- Closes the third pole of a rotary switch and houses its detent. Datum: shaft axis and that pole's mid-plane.
- Presses on two contact bars 1.5 mm past it. There 7.4 mm spigots, 9 mm long, sheathe M4 rods at (33, 8) and opposite.
- Shaft: 26 mm drum to 13 mm, 21.5 mm journal to 20 mm, then a cam of 12.6 mm radius. Two lugs, 4 mm wide to 15.2 mm radius, turn from 38 to 128 degrees and stop with 15 Nm.
- Two plungers, 9.7 mm wide, 11.95 mm along the shaft, slide sideways, 1.5 mm below the axis on the right, above on the left; springs end 36.5 mm out, up to 118 N.
- A bracket covers the end at 32.5 mm.
- Two arc chutes, 25.8 mm wide, snap in 8 to 39 mm out; blades sweep 26 mm radius, visible when off.
- 690 V; 50,000 a year.

One moulding does two jobs here, back to back on a 3 mm web: half an arc chamber on one side, a detent housing on the other. BMC stands the arc and the stop loads. Compression moulding along the shaft forms both sides, since all rooms open toward an end.

The web and its boss carry the journal in a 21.65 mm bore. Sockets 7.7 mm wide and 9.3 mm deep take the spigots without bottoming.

The plungers lie in open channels, 10.15 mm wide at the end face, which the bracket later covers. They can therefore be laid in from the end. The wall behind each spring is 2.2 to 2.5 mm. As a beam across the channel it sees about 118 x 10.15 / 8 = 150 Nmm on about 11 mm³, or 14 MPa.

Two sectors stop the lugs after 90 degrees. Their faces run from 12.8 to 15.2 mm radius, so 15 Nm presses on them with about 18 MPa.

CAD program (build123d, mm):

```python
"""Right section. Its origin is on the shaft's axis in the middle of the web, 18.75 mm past the pole's mid-plane; z runs toward the bracket."""

from math import radians, tan
from build123d import *

PITCH = 37.5
DRAFT = 0.6
SLOPE = tan(radians(DRAFT))
PLAY = 0.15  # a side, at seats
RUN = 0.3  # at running fits
BAR_T = 3
BODY_L, BODY_W, BODY_H, BODY_R, WALL = 140, 78, 36, 2, 2.5
WEB = 3  # wall between the pole and the detent
LID_SIDE = (PITCH - BAR_T) / 2
END_WEB = 1.5 * PITCH
END_SIDE = BODY_L / 2 - END_WEB
ROOM = 27  # half width of a contact chamber
CATCH_W, CATCH_H, CATCH_AT = 2, 0.8, -4  # ramp that stands in the notch of a chute's tongue
CATCH_LEAD, CATCH_BACK = 4, 0.6  # about 5 N pushes a chute in, 20 N pulls it out; the tongue is strained 1%
POCKET_W, POCKET_H = 4, 12  # cores the side wall under a bar
WINDOW_W, WINDOW_END, WINDOW_R = 11, -27.5, 1.5
HOOD_R = 19  # round bosses that cover the shaft on both sides of a window
MOUTH_W, MOUTH_AT, LEDGE = 26.3, 8, 13.5  # opening and seat of a chute
RELIEF_W, RELIEF = 27.3, (18, 32)  # lets the staked tabs of the lowest plates into the opening
ROD_AT = (33, 8)
ROD_D = 4
SPIGOT_D, SPIGOT_L = 7.4, 9  # sheathes a rod across each joint: 11 of creepage
DRUM_D = 26
COLLAR_D = 25
JOURNAL_D = 21.5
DRUM_MOUTH = 13
CAM_L = END_SIDE - WEB / 2
LUG_W = 4
LUG_TURN = 38
ROLLER_DROP = 1.5
PLUNGER_W = 9.7
CHANNEL_W, CHANNEL_END = PLUNGER_W + RUN + PLAY, BODY_W / 2 - WALL
CHUTE_W = 25.8
FIBRE = 1.5
CHUTE_IN = CHUTE_W - 2 * FIBRE
TONGUE_BACK = ROOM - 2 * PLAY
TONGUE_W = 4.5
TONGUE_ROOT = 9


def drafted(sketch, z0, z1, angle=DRAFT):
    """A sketch drawn out from z0 to z1, narrowing by the mould's draft."""
    way = (0, 0, z1 - z0)
    prisms = [Solid.extrude(face, way) for face in sketch.faces()]
    return [Pos(0, 0, z0) * prism.draft(prism.faces().sort_by(Axis.Z)[1:-1], Plane((0, 0, 0), z_dir=way), angle) for prism in prisms]


def pin(d, z0, z1, slope=SLOPE):
    """A round that is d across at z0 and narrows toward z1."""
    length = abs(z1 - z0)
    return Solid.make_cone(d / 2, d / 2 - slope * length, length, Plane((0, 0, z0), (1, 0, 0), (0, 0, z1 - z0)))


def span(x0, x1, y0, y1, mode=Mode.ADD):
    """A rectangle by its sides."""
    return Polygon((x0, y0), (x1, y0), (x1, y1), (x0, y1), align=None, mode=mode)


def both_sides():
    """Housing and shaft are the same after half a turn."""
    return PolarLocations(0, 2)


def block(length, bore):
    """Housing from the middle of a web to a joint or end face, with the shaft's bore and the rods' holes."""
    with BuildSketch() as outline:
        RectangleRounded(BODY_W, BODY_H, BODY_R)
    with BuildPart() as body:
        add(drafted(outline, 0, length))
        add(pin(bore, 0, length, -SLOPE), mode=Mode.SUBTRACT)
        with both_sides(), Locations(ROD_AT):
            add(pin(ROD_D + RUN, 0, length, -SLOPE), mode=Mode.SUBTRACT)
    return body.part


def shell(length, bore):
    """A block, hollowed down to the web."""
    with BuildSketch() as rooms:
        Rectangle(2 * ROOM, BODY_H - 2 * WALL)
        with both_sides(), Locations((ROD_AT[0], -POCKET_H / 2)):
            Rectangle(POCKET_W, POCKET_H)
        fillet(rooms.vertices(), 1)
    with BuildPart() as body:
        add(block(length, bore))
        add(drafted(rooms, length, WEB / 2), mode=Mode.SUBTRACT)
    return body.part


def hood(bore, bearing_l):
    """Stands on the web: a bearing, then a cover round the drum as far as the window."""
    top = (PITCH - WINDOW_W) / 2
    with BuildSketch() as outline:
        Circle(HOOD_R)
        with both_sides():  # blunts the corner under the outer wall
            span(-DRUM_D / 2, 0, 0, HOOD_R)
        Rectangle(BODY_W, BODY_H - 1, mode=Mode.INTERSECT)
    with BuildPart() as boss:
        add(drafted(outline, 0, top))
        add(pin(bore, 0, top, -SLOPE), mode=Mode.SUBTRACT)
        if bearing_l:
            add(pin(DRUM_D + 2 * RUN, bearing_l, top, -SLOPE), mode=Mode.SUBTRACT)
    return boss.part


def catch():
    """Bends a chute's tongue aside as it goes in, then stands in its notch."""
    low, top = (PITCH - MOUTH_W) / 2, (PITCH - CHUTE_W) / 2 + CATCH_H
    with BuildSketch() as foot:
        span(ROOM - CATCH_W, ROOM + 1, CATCH_AT - CATCH_BACK, CATCH_AT + CATCH_LEAD)
    with BuildPart() as ramp:
        add(drafted(foot, 0, top + 1))
        for rise, run in ((top - low, CATCH_LEAD), (low - top, CATCH_BACK)):
            split(bisect_by=Plane((0, CATCH_AT, top), z_dir=(0, rise, run)), keep=Keep.BOTTOM)
    return ramp.part


def tongue_guide():
    """Leads a chute's tongue in along the side wall, and keeps it from slipping sideways off its catch."""
    root, face = HOOD_R - WALL, TONGUE_BACK - TONGUE_W - RUN - PLAY
    with BuildSketch() as rib:
        Polygon((root, CATCH_AT), (face, CATCH_AT), (face, 0), (root, TONGUE_ROOT), align=None)
    return drafted(rib, 0, (PITCH - CHUTE_IN) / 2 + CATCH_H)


def half_chamber(length, bore, bearing_l):
    """A shell with its hood and its share of the two windows and the two chute seats."""
    with BuildPart() as window:
        with BuildSketch() as side:
            span(WINDOW_END, MOUTH_AT + 1, LEDGE, BODY_H)
        add(drafted(side, length, (PITCH - WINDOW_W) / 2))
        fillet(window.edges().group_by(Axis.Z)[0].sort_by(Axis.X)[0], WINDOW_R)
    with BuildPart() as body:
        add(shell(length, bore))
        for (x0, x1), width in (((MOUTH_AT, BODY_W), MOUTH_W), (RELIEF, RELIEF_W)):
            with BuildSketch(mode=Mode.PRIVATE) as mouths:
                with both_sides():
                    span(x0, x1, ROD_AT[1], BODY_H)
                RectangleRounded(BODY_W + 1, 2 * LEDGE, 3, mode=Mode.SUBTRACT)
            add(drafted(mouths, length, (PITCH - width) / 2), mode=Mode.SUBTRACT)
        with both_sides():
            add(window, mode=Mode.SUBTRACT)
            add([catch(), *tongue_guide()])
        add(hood(bore, bearing_l))
    return body.part


def lid_half():
    """The half chamber that shuts a pole, with sockets for the spigots; it opens toward -z."""
    with BuildPart() as body:
        add(half_chamber(LID_SIDE, JOURNAL_D + PLAY, PITCH / 2 - DRUM_MOUTH - RUN))
        with both_sides(), Locations(ROD_AT):
            add(pin(SPIGOT_D + 2 * PLAY, LID_SIDE, LID_SIDE - SPIGOT_L - RUN), mode=Mode.SUBTRACT)
        mirror(about=Plane.XY, mode=Mode.REPLACE)
    return body.part


def end_block(bore, hub_d):
    """A block under a bracket, with two sectors whose ends stop the shaft's lugs."""
    inside, side = BODY_H / 2 - WALL, -LUG_W / 2 - PLAY / 3
    with BuildSketch() as lug_room:
        with PolarLocations(0, 2, LUG_TURN):
            span(side, BODY_H, side, BODY_H)
        Circle(inside, mode=Mode.INTERSECT)
        Circle(hub_d / 2 + RUN)
    with BuildSketch() as pockets:
        with both_sides():
            span(inside + 1, ROOM, CHANNEL_W / 2 + WALL - ROLLER_DROP, inside)
            span(inside + 1, CHANNEL_END, -inside, -CHANNEL_W / 2 - WALL - ROLLER_DROP)
        fillet(pockets.vertices(), 1)
    with BuildSketch() as channels:  # guide the detent's plungers and springs
        with both_sides(), Locations((0, -ROLLER_DROP)):
            span(0, CHANNEL_END + SLOPE * CAM_L, -CHANNEL_W / 2, CHANNEL_W / 2)
        Circle(hub_d / 2, mode=Mode.SUBTRACT)
    with BuildPart() as body:
        add(block(END_SIDE, bore))
        add(drafted(lug_room, END_SIDE, END_SIDE - CAM_L - 2 * RUN), mode=Mode.SUBTRACT)
        add(drafted(channels, END_SIDE, WEB / 2), mode=Mode.SUBTRACT)
        add(drafted(pockets, END_SIDE, WEB / 2), mode=Mode.SUBTRACT)
    return body.part


with BuildPart() as section:
    add(end_block(JOURNAL_D + PLAY, COLLAR_D))
    add(lid_half())

result = section.part
```
